An electrical cabinet must show its maker's data, ratings and serial number for its whole life.

- Place: the outer face of a painted steel door, low on the handle side, centred 281 beside and 893 below the door's middle.
- Neighbours there: the door's side edge at 398 and lower edge at 998 from the middle, and an air grille that ends 761 below it.
- The sheet behind this spot is part of an IP55 enclosure and must stay closed.
- The text must be legible to someone standing in front, and survive wiping and hosing.
- 100 a year, each with its own serial number.

I start from the closed door: any screw or rivet here would pierce the sealed room. The plate therefore has no holes and is glued on over its whole back.

It is 100 x 60, which leaves room for ratings and serial number and stays well clear of the grille and the door's edges. It is 1 mm aluminium 5052, stiff enough to lie flat on the adhesive and light enough never to load it. The corners are rounded to 3, so they neither catch a cloth nor start to peel.

The blanks are laser-cut, tumbled to take off the burr, and left bare. The corrosion-resistant metal stands up to cleaning better than a paper or film label. How the text is marked is still to be settled.

The model, in CadQuery:

```python
"""Rating plate."""

import cadquery as cq

RATING_W = 100
RATING_H = 60
RATING_T = 1

result = (
    cq.Workplane("XZ")
    .rect(RATING_W, RATING_H)
    .extrude(RATING_T)
    .edges("|Y")
    .fillet(3)
)
```
